Design the outer skin of an indoor transport robot. Positions are from the robot's middle, heights from the floor. Parts above the skin share its outline, 576 × 856 mm with 63 mm corners.

At both ends a scanner slot, open from height 161 to 216 mm, cuts in to 264 mm from the middle and needs a closed back; cross walls stand there at ±262 mm with M5 threads at ±160 mm, height 197 mm. Between the slots the sides reach a rim at 224 mm. The base plate's top is at 30 mm, with M6 threads at (±274, ±168). A 150 mm wheel at mid-length on each side must come off sideways, hanging up to 7.5 mm low. Each side shows a stop button's cup, 106 × 45 mm, at height 194 mm in the middle, and smaller controls up to 150 mm before and behind it. Lamps shine out at the corners just below the slots. Connectors at the ends need openings 240 mm wide. Hands reach in at each side 110 to 280 mm before and behind the middle, at height 58 to 126 mm. A top plate 552 mm wide lies between the sides from height 216 to 224 mm.

The next pairs are distance from the middle and height, in mm. Panels over the openings screw to M4 press nuts, at the ends at (±96, 133) and (±177, 47), at the sides at (±200, 143), (±322, 48) and (±200, 37). The sheet with the controls hangs on M4 press studs at (±69.5, 194) and (±150, 161). A bumper's lead needs a 10 mm hole in each end at (130, 35), to the right as one faces that end. 25 a year.

Four rounded corners and no press tool point to one long strip. I laser-cut it from 1.9 mm DC01 with every opening in the flat, bend feet and flaps on the brake, roll the four corners and weld the ends together at the middle of the rear. The connector opening interrupts that seam, so only two short welds remain.

The lower band runs all round from 22 mm height to just under the slots. Between them the sides rise to 223.5 mm and fold inward with a 10 mm radius, and these flaps close the backs of the slots. Their screw holes are 6.6 mm for M5, to take up the scatter of a welded frame. Four bent feet stand on the base plate.

The wheel arch is 164 mm wide and 151 mm high, open at the bottom, so a tyre passes with 7 mm each side. Three leaning windows on each side show the controls, and the upper edge is notched at each corner for the lamps.

The model, in CadQuery:

```python
"""Shell. One strip, rolled at the four corners and welded at the rear."""

import cadquery as cq

T_SHELL = 1.9
T_TRAY = 3.04
T_PLATE = 7.94
CLEAR = {3: 3.4, 4: 4.5, 5: 5.5, 6: 6.6, 8: 9}  # clearance holes, ISO 273 medium
CLINCH_HOLE = 5.4
BODY_W, BODY_L, CORNER_R = 576, 856, 63
SIDE_X, END_Y = BODY_W / 2, BODY_L / 2
CORNER_X, CORNER_Y = SIDE_X - CORNER_R, END_Y - CORNER_R
SKIRT_Z, RIM_Z = 22, 224
CASTER_H, LEDGE_POST_L, BULKHEAD_Y = 100, 50, 262  # the bulkheads' outer face
TRAY_Z = CASTER_H + T_PLATE
WALL_TOP = TRAY_Z + T_TRAY + LEDGE_POST_L
PILLAR_Y, PILLAR_R, FLAP_GAP = BULKHEAD_Y + T_SHELL, 10, 2  # the flanks rise between the two scanner slots and fold in behind them
FLAP_SCREW = (160, 197)  # x and z at which each flap is screwed to its bulkhead
SHELL_GAP = 0.5
SEAM = 0.2  # butt weld in the middle of the rear
LENS_NOTCH = [(46, WALL_TOP), (35, 140), (15, 140), (9, 147)]  # (distance past the corner's curve, z)
WINDOW_Z, WINDOW_H, WINDOW_LEAN = 194, 50, 17  # the three windows lean forward by this much at their upper edge
WINDOW_Y, WINDOW_TIP = (57, 82, 222), 14
END_OPENING = (240, 39, 122)  # width, from z, to z
SIDE_OPENING = (110, 280, 58, 126)  # from y, to y, from z, to z
ARCH, ARCH_R = (164, 151), 70  # width and top of the arch through which a wheel comes off; jacked up, the tyre hangs 8.5 under it
TAB_Y, TAB_W, TAB_X, TAB_R = 168, 20, 274, 2  # feet of the shell
END_PANEL_SCREWS = [(96, 133), (177, 47)]
SIDE_PANEL_SCREWS = [(200, 143), (322, 48), (200, 37)]
INSERT_STUDS = [(-69.5, WINDOW_Z), (69.5, WINDOW_Z), (-150, 161), (150, 161)]
BUMPER_WIRE, BUMPER_WIRE_D = (130, 35), 10  # hole for its lead and plug
BASE_Z = 30
TOP_Z, TOP_INSET = RIM_Z - T_PLATE, 12  # underside of the top plate


def pair(x, y):
    return [(-x, y), (x, y)]


def both(points):
    return [p for x, y in points for p in pair(x, y)]


def block(x, y, z0, z1, r=0):
    """An upright block between two z, with rounded corners."""
    body = cq.Workplane("XY", origin=(0, 0, z0)).rect(x, y).extrude(z1 - z0)
    return body.edges("|Z").fillet(r) if r else body


def leaning(y0, y1, height=WINDOW_H):
    """The corners of a leaning window, as (y, z)."""
    lean, low, high = WINDOW_LEAN * height / WINDOW_H, WINDOW_Z - height / 2, WINDOW_Z + height / 2
    return [(y0 + lean, low), (y1 + lean, low), (y1 - lean, high), (y0 - lean, high)]


def window(points, radii):
    """A cutter across the body through the points (y, z), with one radius for each corner."""
    cutter = cq.Workplane("YZ", origin=(-SIDE_X, 0, 0)).polyline(points).close().extrude(BODY_W)
    for (y, z), r in zip(points, radii):
        cutter = cutter.edges(cq.selectors.NearestToPointSelector((0, y, z))).fillet(r)
    return cutter


inner, fold, mid = SIDE_X - T_SHELL, PILLAR_R + T_SHELL, T_SHELL / 2
wall_z = WALL_TOP - SHELL_GAP
shell = (
    block(BODY_W, BODY_L, SKIRT_Z, wall_z, CORNER_R)
    .cut(block(2 * inner, BODY_L - 2 * T_SHELL, SKIRT_Z, wall_z, CORNER_R - T_SHELL))
    .cut(cq.Workplane("XY").box(SEAM, BODY_L, WALL_TOP, centered=(True, False, False)))
)

# flanks, and the flaps that close the backs of the scanner slots
flap_z = WALL_TOP + FLAP_GAP
flanks = (
    cq.Workplane("XY", origin=(0, 0, wall_z))
    .pushPoints(pair(SIDE_X - mid, 0))
    .rect(T_SHELL, 2 * (PILLAR_Y - fold - FLAP_GAP))
    .extrude(FLAP_GAP + SHELL_GAP)
)
flaps = (
    block(BODY_W, 2 * PILLAR_Y, flap_z, RIM_Z - SHELL_GAP, fold)
    .cut(block(2 * inner, 2 * BULKHEAD_Y, flap_z, RIM_Z - SHELL_GAP, PILLAR_R))
    .cut(block(2, BODY_L, flap_z, RIM_Z))
)
shell = shell.union(flanks).union(flaps)
shell = shell.cut(block(BODY_W - 2 * TOP_INSET + 2, BODY_L, TOP_Z - 1, RIM_Z))

# notches for the corner lamps
notch = [*LENS_NOTCH, (0, LENS_NOTCH[-1][1]), (0, WALL_TOP)]
for way in (-1, 1):
    for plane, corner, reach in (("YZ", CORNER_Y, SIDE_X), ("XZ", CORNER_X, END_Y)):
        points = [(way * (corner - d), z) for d, z in notch]
        shell = shell.cut(cq.Workplane(plane).polyline(points).close().extrude(reach, both=True))
shell = shell.cut(
    cq.Workplane("XY", origin=(0, 0, LENS_NOTCH[-1][1]))
    .rarray(2 * CORNER_X + CORNER_R, 2 * CORNER_Y + CORNER_R, 2, 2)
    .rect(CORNER_R, CORNER_R)
    .extrude(WALL_TOP)
)

# windows and service openings of the flanks
front = leaning(-WINDOW_Y[2], -WINDOW_Y[1])
front = [*front[:3], (front[3][0] + WINDOW_TIP, front[3][1]), (front[3][0] + WINDOW_TIP / 2, front[3][1] - WINDOW_TIP)]
front_window = window(front, [4, 1.5, 1.5, 8, 10])
shell = (
    shell.cut(window(leaning(-WINDOW_Y[0], WINDOW_Y[0]), [1.5] * 4))
    .cut(front_window)
    .cut(front_window.rotate((0, 0, WINDOW_Z), (1, 0, WINDOW_Z), 180))
)
arch = (
    cq.Workplane("XY")
    .box(BODY_W, ARCH[0], ARCH[1] + ARCH_R)
    .edges("|X")
    .fillet(ARCH_R)
    .translate((0, 0, (ARCH[1] - ARCH_R) / 2))
)
shell = shell.cut(arch)
y0, y1, z0, z1 = SIDE_OPENING
side_opening = cq.Workplane("XY").box(BODY_W, y1 - y0, z1 - z0).edges("|X").fillet(12)
for way in (-1, 1):
    shell = shell.cut(side_opening.translate((0, way * (y0 + y1) / 2, (z0 + z1) / 2)))
tab_top = BASE_Z + 2 * T_SHELL + TAB_R
shell = (
    shell.cut(
        cq.Workplane("YZ")
        .pushPoints(pair(TAB_Y, tab_top / 2))
        .rect(TAB_W + 2 * T_SHELL, tab_top)
        .extrude(SIDE_X, both=True)
    )
    .cut(cq.Workplane("YZ").pushPoints(both(SIDE_PANEL_SCREWS)).circle(CLINCH_HOLE / 2).extrude(SIDE_X, both=True))
    .cut(cq.Workplane("YZ").pushPoints(INSERT_STUDS).circle(4 / 2).extrude(SIDE_X, both=True))
)

# service openings of the ends
width, z0, z1 = END_OPENING
end_opening = cq.Workplane("XY").box(width, BODY_L, z1 - z0).edges("|Y").fillet(6).translate((0, 0, (z0 + z1) / 2))
shell = shell.cut(end_opening).cut(
    cq.Workplane("XZ").pushPoints(both(END_PANEL_SCREWS)).circle(CLINCH_HOLE / 2).extrude(END_Y, both=True)
)
wire_hole = (
    cq.Workplane("XZ", origin=(0, T_SHELL - END_Y, 0))
    .pushPoints([BUMPER_WIRE])
    .circle(BUMPER_WIRE_D / 2)
    .extrude(T_SHELL)
)
shell = shell.cut(wire_hole).cut(wire_hole.rotate((0, 0, 0), (0, 0, 1), 180))
# a size larger, for the welded frame's scatter
shell = shell.cut(
    cq.Workplane("XZ").pushPoints(pair(*FLAP_SCREW)).circle(CLEAR[6] / 2).extrude(PILLAR_Y, both=True)
)

# feet
bend = TAB_R + T_SHELL
foot = (
    cq.Workplane("XZ", origin=(0, TAB_Y + TAB_W / 2, 0))
    .moveTo(SIDE_X, tab_top)
    .lineTo(SIDE_X, BASE_Z + bend)
    .tangentArcPoint((-bend, -bend))
    .lineTo(TAB_X - 8, BASE_Z)
    .lineTo(TAB_X - 8, BASE_Z + T_SHELL)
    .lineTo(inner - TAB_R, BASE_Z + T_SHELL)
    .tangentArcPoint((TAB_R, TAB_R))
    .lineTo(inner, tab_top)
    .close()
    .extrude(TAB_W)
    .cut(cq.Workplane("XY", origin=(TAB_X, TAB_Y, BASE_Z)).circle(CLEAR[6] / 2).extrude(T_SHELL))
)
feet = foot.mirror("XZ", union=True).mirror("YZ", union=True)

result = shell.union(feet)
```
